- Carries three winding leads past a motor's brake to a socket.
- Datum: the top of the end turns, z = 0, on the duct's centre line, which runs parallel to the shaft 34 mm from its axis.
- Leads: three, 1.1 mm over their sleeves, 3 mm apart. The middle one rises from below; the outer two come in from the sides, up to 1.8 mm above z = 0.
- Resin, poured later, covers everything up to z 3.5.
- Brake notch, from z 4.2 on: 3.0 mm free toward the shaft and 6.3 to each side. Outward lies a round wall, radius 37.2 about the shaft.
- Socket: shoulder 4.8 x 11.4 at z 25.6; its tail, 2.9 x 9.5 and 3.5 long, is glued inside.
- 460 V; up to 155 °C at the foot.
- 8,000 a year.

Heat and voltage call for a stiff insulator that bonds to epoxy; PPS-GF40 serves and moulds well in thin walls. The duct is a tube 25.6 mm long with 0.9 mm walls, formed over a single core.

Its mouth is 4.8 x 11.4 mm, flush with the socket's shoulder, and leaves 0.6 mm to the notch on three sides. From there it narrows by half a degree toward the foot. That is the draft for the mould, and it also gives more clearance lower down. Inside, the mouth is 3.0 x 9.6 mm, so the socket's tail enters with 0.1 mm in all for glue; the draft narrows this to 0.04 mm at the tail's end, 3.5 mm down.

At the foot both narrow sides are cut open, 2.4 mm wide and 3 mm high, for the outer leads. The cuts end below the resin's surface at 3.5 mm, so no opening is left beside the brake.

The part in build123d (millimetres):

```python
"""Phase duct."""

import functools
import math
from build123d import *

FLANGE_T = 9.9
BODY_L = 125
SLOTS = 12
LAYER_T, LAYERS, STACK_AT = 0.35, 218, 30
STACK_L = LAYER_T * LAYERS
STACK_END_AT = STACK_AT + STACK_L
TOOTH_W = 5.4
SLOT_MOUTH = 3.2
SLOT_ANGLE = 180 / SLOTS
LINER_T = 0.5
NEEDLE_LANE = SLOT_MOUTH - 2 * LINER_T
END_PLATE_T = 1.2
COIL_TO = 34.2
COIL_CORE_W = TOOTH_W + 2 * LINER_T
COIL_BUILD = (COIL_TO * math.sin(math.radians(SLOT_ANGLE)) - NEEDLE_LANE / 2) / math.cos(math.radians(SLOT_ANGLE)) - COIL_CORE_W / 2
COIL_H = END_PLATE_T + COIL_BUILD
DUCT_W = 11.4
DUCT_T = 4.8
DUCT_WALL = 0.9
DUCT_CORNER = 1.4
DUCT_DRAFT = 0.5
DUCT_GATE_H = 3
DUCT_SOCKET_L = 12
DUCT_AT = STACK_END_AT + COIL_H
REAR_AT = FLANGE_T + BODY_L
WALL_FROM = 10
WALL_T = 5
RING_AT = REAR_AT + WALL_FROM + WALL_T
DUCT_L = RING_AT - DUCT_SOCKET_L - DUCT_AT


def duct_body(inset=0, floor=0):
    """The outside of a duct, or the room in it; it narrows toward its foot at z = 0."""
    with BuildPart() as part:
        with BuildSketch(Plane.XY.offset(DUCT_L)):
            RectangleRounded(DUCT_T - 2 * inset, DUCT_W - 2 * inset, DUCT_CORNER - inset)
        extrude(amount=floor - DUCT_L, taper=DUCT_DRAFT)
    return part.part


@functools.cache
def make_phase_duct():
    with BuildPart() as part:
        add(duct_body())
        add(duct_body(DUCT_WALL), mode=Mode.SUBTRACT)
        with BuildSketch():
            Rectangle(DUCT_T - 2 * DUCT_WALL - 0.6, 2 * DUCT_W)
        extrude(amount=DUCT_GATE_H, taper=3, mode=Mode.SUBTRACT)
    return part.part


result = make_phase_duct()
```
